- Carries a robot's controller board and its cable clamps on the back of a steel column, so that all three come out together.
- Datum: centre of the board; x across, y up.
- Board: 176 × 100, four M3 holes at (±82, ±28). Its underside needs 10 of air.
- Column: two upright tubes, 20 wide, centred at x = ±45, with pilot holes for 4.2 tapping screws at y = ±56.
- Two cable combs, 170 long and 6 thick, lie along y = ±76. Each takes 2.9 tapping screws from behind at x = ±70.
- It leaves through a hatch 200 wide.
- Loads: the board's weight, and tugs on the leads while plugging.
- Dry interior. Quantity: 200 a year.

The plate has to reach both combs and still pass the hatch. At 182 × 166 mm it extends 4 mm beyond each comb and leaves 9 mm on either side in the opening.

Flat 5052 sheet of 2 mm is enough, since the column backs it along two lines. It is laser-cut with all its holes and needs no bend and, in a dry interior, no coating.

The holes fall into three sets. Four of 4.2 mm take pressed-in M3 standoffs for the board. Their length counts from the back of the plate, so 10 mm ones leave only 8 mm of air under the board, 2 mm too little. They must be 12 mm long, and go into the same holes. Four of 4.5 mm take the column screws. These lie at y = ±56, outside the board's edge at ±50, so a driver reaches them with the board fitted, and the whole assembly lifts off. Four of 3.4 mm take the comb screws, whose heads sit behind the plate at x = ±70, clear of the tubes, which end at 55. Corners are rounded to 6 mm.

CAD program (build123d, mm):

```python
"""Board plate."""

from build123d import *

SHEET_T = 2
BOARD = (176, 100, 1.6)
BOARD_HOLES = [(x, y) for x in (-82, 82) for y in (-28, 28)]
MOUNT_SCREWS = [(x, y) for x in (-45, 45) for y in (-56, 56)]
COMB_Y = 76
COMB_SCREWS = (-70, 70)
CLEAR = {3: 3.4, 4: 4.5, 5: 5.5, 6: 6.6, 8: 9}


def holes(points, d):
    """Round faces at the points, to be cut from a sketch as holes."""
    return [Pos(x, y) * Face(Wire.make_circle(d / 2)) for x, y in points]


COMB_FEET = [(x, y) for y in (-COMB_Y, COMB_Y) for x in COMB_SCREWS]

with BuildPart() as part:
    with BuildSketch():
        RectangleRounded(BOARD[0] + 6, 2 * COMB_Y + 14, 6)
        add(holes(MOUNT_SCREWS, CLEAR[4]) + holes(BOARD_HOLES, 4.2) + holes(COMB_FEET, CLEAR[3]), mode=Mode.SUBTRACT)
    extrude(amount=SHEET_T)

result = part.part
```
